Upper half of the ball-shaped cage round an indoor toy quadcopter of about 56 g. It keeps walls and floor off the propellers and should recall a football. Datum: centre of the seam, z up, sizes in mm.

- Lower half: lattice of outer radius 78.5, ending at z 0; its rim is to be gripped from outside.
- Screws, 1.2 x 4, come up through 1 mm floors at radius 75, at 48.2° to either side of +x and -x.
- Eyes for snap hooks, 1.6 x 1.3 and 3 deep: inner edge at radius 76, 6.5° to either side of ±x, and at radius 75 on ±y.
- Propellers: 44 discs at (±35.5, ±33.5), tips at about z 13.5; keep 5 clear.
- Room: radius 90, height 72.
- Both halves together: 14 g at most. A fall of 1 m brings 0.55 J.
- Flat top; no mould slides.

Weight rules here: a cage that stayed elastic in a 1 m fall would be too heavy, so this one takes a knock by folding. PP is light and bends far before it breaks. The struts follow a football's edges, 1.1 mm thick and mostly 2.4 mm wide; those that carry the end ring are 3.2 mm wide, the uprights at the equator 3.6 mm.

- The pole is cut off at z 65 by a flat ring of 87.4 mm.
- An equator ring, 3 mm high and 1.4 mm thick, reaches 1.5 mm below the seam and grips the other half's rim with 0.1 mm of play.
- Four posts take the screws in 0.95 mm pilots. Above z 5.5 each runs out into its upright, so the blade tips pass it at 5.2 mm.
- Six hooks with 0.35 mm barbs hold the seam between the screws. Their 1.2 mm roots fill the eyes and locate the halves.
- Steep struts have their sides along the draw, and the mould reaches the barbs through the windows.

The model, in build123d:

```python
"""Upper cage."""

import itertools
import math
from build123d import *

DRAFT = 0.7
PLAY = 0.1
LATCH_PLAY = 0.15  # behind each catch
CAGE_D = 160
CAGE_H = 130
BALL_R = 78.5
STRUT_T = 1.1  # light enough to fly: the lattice takes a knock by folding, and is a spare part after hard ones
STRUT_W = 2.4
END_STRUT_W = 3.2  # the struts that carry an end ring
UPRIGHT_W = 3.6
RING_H = 3
END_RING_D = 87.4
END_RING_W = 2.6
POST_R = 75  # posts and sockets behind the four uprights at the arms
POST_D = 3
POST_TAPER = (5.5, 12, 75.7)  # a post runs out into its upright under the blades, 5 clear of their tips: from and to which height, to which radius
CAGE_PILOT = 0.95
RIB_R = 75  # ribs behind the nose and tail uprights
RIB_W = 3
RIB_TOP = 17.6
LUG_R = 76  # two lugs on each side of the equator ring
LUG_ANGLE = 6.5
HOOK = (1.4, 1.2, 0.75, 0.35)  # snap hook under each rib and lug: width, thickness at the root and at the barb, barb
HOOK_HEAD = 1.3
EYE = (RIB_W, 3)  # the lower half's eye for it: width, depth
SCREW_L = 4
CENTRE = CAGE_H / 2
INNER_R = BALL_R - STRUT_T
PHI = (1 + math.sqrt(5)) / 2
LOW = (Align.CENTER, Align.CENTER, Align.MIN)
CORNERS = [(-1, -1), (-1, 1), (1, 1), (1, -1)]  # front right, rear right, rear left, front left
LEAN = math.tan(math.radians(DRAFT))


def up(z):
    return Plane.XY.offset(z)


def down(z):
    """A plane that looks down, with y as it is and x reversed."""
    return Plane((0, 0, z), x_dir=(-1, 0, 0), z_dir=(0, 0, -1))


def stud(d, start, end, draft=DRAFT):
    """A round post or core pin, d across at the height start, that narrows toward end."""
    length = abs(end - start)
    with BuildPart() as part:
        with Locations(up(start) if end > start else down(start)):
            if draft:
                Cone(d / 2, d / 2 - length * math.tan(math.radians(draft)), length, align=LOW)
            else:
                Cylinder(d / 2, length, align=LOW)
    return part.part


def frustum(a, b):
    """The solid between two polygons, with flat sides."""
    sides = [[p, q, s, r] for p, q, r, s in zip(a, a[1:] + a[:1], b, b[1:] + b[:1])]
    return Solid(Shell([Face(Wire.make_polygon(corners)) for corners in (a, b, *sides)]))


def block(x, y, start, end, draft=DRAFT):
    """A rib or pocket, x by y at the height start, that narrows toward end."""
    less = abs(end - start) * math.tan(math.radians(draft))
    return frustum(*[[(sx * (x / 2 - off), sy * (y / 2 - off), z) for sx, sy in CORNERS] for z, off in ((start, 0), (end, less))])


def seat(d, start, end, lead=0.2):
    """A straight bore with a lead-in at its mouth."""
    with BuildPart() as part:
        add(stud(d, start, end, 0))
        add(stud(d + 2 * lead, start, start + math.copysign(lead, end - start), 45))
    return part.part


def cyclic(*rows):
    return [Vector(p) for p in sorted({tuple(s * row[(k + i) % 3] for i, s in enumerate(signs)) for row in rows for k in range(3) for signs in itertools.product((1, -1), repeat=3)})]


NODES = [v.normalized() * (BALL_R - STRUT_T / 2) for v in cyclic((0, 3 * PHI, 1), (1, 2 * PHI, 2 + PHI), (PHI, 2 * PHI + 1, 2))]
CELLS = [(v.normalized(), n) for n, rows in ((5, [(0, PHI, 1)]), (6, [(1, 1, 1), (PHI, 0, 1 / PHI)])) for v in cyclic(*rows) if v.Z >= 0]
POST_ANGLE = math.degrees(math.atan2(2 + PHI, 2 * PHI))
NODE_Z = (BALL_R - STRUT_T / 2) / math.hypot(1, 3 * PHI)
POSTS = [Rotation(0, 0, a) for a in (POST_ANGLE, 180 - POST_ANGLE, 180 + POST_ANGLE, -POST_ANGLE)]
RIBS = [Rotation(0, 0, a) for a in (90, -90)]
LUGS = [Rotation(0, 0, side + s * LUG_ANGLE) * Pos(LUG_R, 0) for side in (0, 180) for s in (-1, 1)]
HOOKS = [*LUGS, *[turn * Pos(RIB_R, 0) for turn in RIBS]]
HOOK_CATCH = EYE[1] + LATCH_PLAY


def cell_walls(centre, count, share=1.0):
    """The planes round one window, as inward normal and distance from the ball's centre. share 0 gives the struts' middles."""
    across = Plane((0, 0, 0), z_dir=centre)
    nodes = sorted(sorted(NODES, key=centre.dot)[-count:], key=lambda v: math.atan2(v.dot(across.y_dir), v.dot(across.x_dir)))
    walls = []
    for a, b in zip(nodes, nodes[1:] + nodes[:1]):
        normal, lean = a.cross(b).normalized(), Vector(0, 0, share * LEAN)
        width = END_STRUT_W if max(a.Z, b.Z) > CENTRE else STRUT_W
        if a.Z * b.Z < -1:  # an upright narrows toward the equator for draft
            normal, width = (normal - lean).normalized(), UPRIGHT_W
        elif abs(a.Z) + abs(b.Z) < 1:  # the bar along the equator at each side
            width = RING_H
        elif abs(normal.Z) < 0.35:  # a steep strut has its sides along the mould's draw
            level = Vector(a.Y - b.Y, b.X - a.X).normalized()
            normal = (level * math.copysign(1, level.dot(normal)) + lean).normalized()
        walls.append((normal, normal.dot(a + b) / 2 + share * width / 2))
    return walls


def cell_corners(centre, walls, depth):
    corners = []
    for (m, g), (n, h) in zip(walls, walls[1:] + walls[:1]):
        corners.append((n.cross(centre) * g + centre.cross(m) * h + m.cross(n) * depth) / m.dot(n.cross(centre)))
    return corners


def window(centre, count, share=1.0):
    walls = cell_walls(centre, count, share)
    return frustum(*[cell_corners(centre, walls, depth) for depth in (0.8 * BALL_R, 1.1 * BALL_R)])


def ball(radius, top):
    """A half ball, cut off at that height."""
    with BuildPart() as part:
        with BuildSketch(Plane.XZ):
            Circle(radius)
            Rectangle(radius, top, align=(Align.MIN, Align.MIN), mode=Mode.INTERSECT)
        revolve(axis=Axis.Z)
    return part.part


def dome(reach=0):
    """Half of the lattice with its end ring, pole up. reach: how far the struts' feet reach out to the equator ring."""
    with BuildPart() as part:
        with BuildSketch(Plane.XZ):
            Circle(BALL_R)
            if reach:
                Rectangle(BALL_R + reach, RING_H / 2, align=(Align.MIN, Align.MIN))
            Circle(INNER_R, mode=Mode.SUBTRACT)
            Rectangle(CAGE_D, CENTRE, align=(Align.MIN, Align.MIN), mode=Mode.INTERSECT)
        revolve(axis=Axis.Z)
        add([window(*cell) for cell in CELLS], mode=Mode.SUBTRACT)
        with BuildSketch(down(CENTRE)):
            Circle(END_RING_D / 2)
            Circle(END_RING_D / 2 - END_RING_W, mode=Mode.SUBTRACT)
        extrude(amount=STRUT_T)
    return part.part


def post(d, height):
    """A round post that is tied back to its upright."""
    with BuildPart() as part:
        with BuildSketch(down(height)):
            with Locations((-POST_R, 0)):
                Circle(d / 2)
                Rectangle(BALL_R - POST_R, min(d, UPRIGHT_W), align=(Align.MAX, Align.CENTER))
        extrude(amount=height, taper=DRAFT)
        add(ball(BALL_R - STRUT_T / 3, CENTRE), mode=Mode.INTERSECT)
    return part.part


def post_relief():
    """What is taken off the inner side of an upper post, so that the blades pass it."""
    low, high, radius = POST_TAPER
    foot, top = POST_R - POST_D / 2 - PLAY, RIB_TOP + 3
    with BuildPart() as part:
        with BuildSketch(Plane.XZ):
            Polygon((foot, low), (radius, high), (radius + (top - high) * LEAN, top), (foot - 1, top), align=None)
        extrude(amount=POST_D, both=True)
        with Locations((POST_R, 0)):
            add(block(4 * POST_D, POST_D + 0.2, low, top, -DRAFT), mode=Mode.INTERSECT)
    return part.part


def rib():
    with BuildPart() as part:
        add(frustum(*[[(x, s * (RIB_W / 2 + z * LEAN), z) for x, s in ((RIB_R + z * LEAN, -1), (RIB_R + z * LEAN, 1), (BALL_R, 1), (BALL_R, -1))] for z in (0, RIB_TOP)]))
        add(ball(BALL_R - STRUT_T / 3, CENTRE), mode=Mode.INTERSECT)
    return part.part


def hook():
    """Hangs from the seam, with x outward from its inner face. Its root fills the eye and locates the halves; its barb points inward."""
    width, root, neck, barb = HOOK
    tip = -HOOK_CATCH - HOOK_HEAD
    with BuildPart() as part:
        with BuildSketch(Plane.XZ):
            Polygon((0, 0), (0, -HOOK_CATCH), (-barb, -HOOK_CATCH), (-barb, -HOOK_CATCH - 0.3), (0.1, tip), (neck - 0.1, tip), (neck, -HOOK_CATCH), (root, 0), align=None)
        extrude(amount=width, both=True)
        add(block(4 * root, width, 0, tip), mode=Mode.INTERSECT)
    return part.part


with BuildPart() as cage:
    add(dome(reach=0.5))
    with BuildSketch(up(-RING_H / 2)):
        Circle(CAGE_D / 2)
        Circle(BALL_R + PLAY, mode=Mode.SUBTRACT)
    extrude(amount=RING_H)
    with Locations(*POSTS):
        add(post(POST_D, NODE_Z))
        add(post_relief(), mode=Mode.SUBTRACT)
        with Locations((POST_R, 0)):
            add(seat(CAGE_PILOT, 0, SCREW_L), mode=Mode.SUBTRACT)
    with Locations(*RIBS):
        add(rib())
    with Locations(*LUGS):
        Box(BALL_R - LUG_R - 0.3, HOOK[0], RING_H / 2, align=(Align.MIN, Align.CENTER, Align.MIN))
    with Locations(*HOOKS):
        add(hook())

result = cage.part
```
